Each front arm of a 550 g quadcopter ends in a round motor pod, and the aircraft stands on what you hang beneath it. Take the motor's axis and the pod's lower rim as datum, x pointing outward along the arm, z up, in mm.

The ground is at z −44.8. The pod is Ø25 outside and Ø22.6 inside, open below. Your part must close it and press a lamp board, underside at z 2.4, up against two pod bosses. Thread-forming screws 1.7×6, heads Ø3.2, go up into these at y ±8.2. A lens fills the pod's wall within 50° of +x; within 30° it reaches in to a radius of 5.5, up to z 1.2.

A dipole aerial, 28×3.8×0.6, has to stand upright inside, with its cable going up into the pod.

Assume 27 N upward in a hard landing, with half as much sideways. Two per aircraft, so 60,000 a year.

The aerial rules out metal and carbon fibre round it, so the leg is hollow ABS with 1.2 mm walls, moulded with its core from above.

It tapers from 13.5 × 12 mm under the pod to 5.3 × 7.6 mm at the ground. In the leg's own walls bending is worst at the top: 13.5 N × 44.8 mm = 605 N mm on about 190 mm³, or 3 MPa. The outer wall is nearly upright and gives the aerial a long flat face.

A flange as wide as the pod closes it from below. Two short spigots at the back, away from the lens, centre it in the pod.

The hard landing sets the flange's thickness, 2 mm. A foot pushed inward turns the leg about the line of the two screws with 605 − 27 N × 7 mm = 416 N mm, and the pod's rim, some 10 mm behind them, bears 42 N. At the leg's back wall, 7 mm from there, that is about 290 N mm on 24 × 2² / 6 = 16 mm³, or 18 MPa, and ABS yields at about 40. A flange of 1.2 mm, like the leg's walls, would have only 5.8 mm³ there and see 50 MPa.

Two cups rise from the flange to z 2.4. They clamp the lamp board against the pod's bosses, and the same two screws hold leg, board and pod together. The heads sit deep in the cups, on 1.1 mm of plastic.

The part in CadQuery (millimetres):

```python
"""Leg."""

import math
import cadquery as cq

WALL = 1.2
DRAFT = math.tan(math.radians(0.8))
CLEAR_D = 1.9
HEAD_ROOM_D = 3.7
TUBE_D = 5.8
FRONT_Z = 47.6
FRONT_DROP = 2.8
POD_D = 25
POD_SCREW_Y = 8.2
POD_SCREW_Z = 1.3
LIGHT_Z = 2.4
FLANGE_T = 2  # at WALL it would yield in a hard landing
LEG_TOP, LEG_FOOT = (-3, 10.5, 6), (4.4, 9.7, 3.8)  # inner x, outer x, half width
SIDES = (1, -1)

LEG_L = FRONT_Z - FRONT_DROP


def section(size, z, r, inset):
    """A rounded rectangle at height z, moved in by inset."""
    x0, x1, half = size
    return (
        cq.Sketch()
        .rect(x1 - x0 - 2 * inset, 2 * (half - inset))
        .vertices()
        .fillet(r - inset)
        .moved(cq.Location(cq.Vector((x0 + x1) / 2, 0, z)))
    )


def leg_body(depth=0.0):
    return (
        cq.Workplane("XY")
        .placeSketch(
            section(LEG_TOP, -WALL + 0.2 + depth, 2.6, depth),
            section(LEG_FOOT, -LEG_L + depth, 1.8, depth),
        )
        .loft(ruled=True)
    )


flange = cq.Solid.makeCone(
    POD_D / 2, POD_D / 2 - 0.3 * FLANGE_T, FLANGE_T, cq.Vector(0, 0, 0), cq.Vector(0, 0, -1)
)
leg = cq.Workplane(obj=flange).union(leg_body())

# spigot
r0, r1 = 9.9, POD_D / 2 - WALL - 0.15
sector = (
    cq.Workplane("XZ")
    .polyline([(r0, 0), (r1, 0), (r1, 1.2), (r0, 1.2)])
    .close()
    .revolve(2 * 18, (0, 0, 0), (0, 1, 0))
)
for side in SIDES:
    leg = leg.union(sector.rotate((0, 0, 0), (0, 0, 1), side * 135 - 18))

leg = leg.cut(leg_body(WALL))

# They press the light board against the pod's bosses, and sink the screws' heads.
screws = [(0, side * POD_SCREW_Y) for side in SIDES]
cup_r = (TUBE_D - 0.3) / 2
for x, y in screws:
    cup = cq.Solid.makeCone(cup_r + DRAFT * LIGHT_Z, cup_r, LIGHT_Z, cq.Vector(x, y, 0))
    leg = leg.union(cq.Workplane(obj=cup))

head_room = (
    cq.Workplane("XY", origin=(0, 0, -FLANGE_T - 1))
    .pushPoints(screws)
    .circle((HEAD_ROOM_D - 0.2) / 2)
    .extrude(POD_SCREW_Z + FLANGE_T + 1)
)
clearance = cq.Workplane("XY").pushPoints(screws).circle(CLEAR_D / 2).extrude(3)

result = leg.cut(head_room).cut(clearance)
```
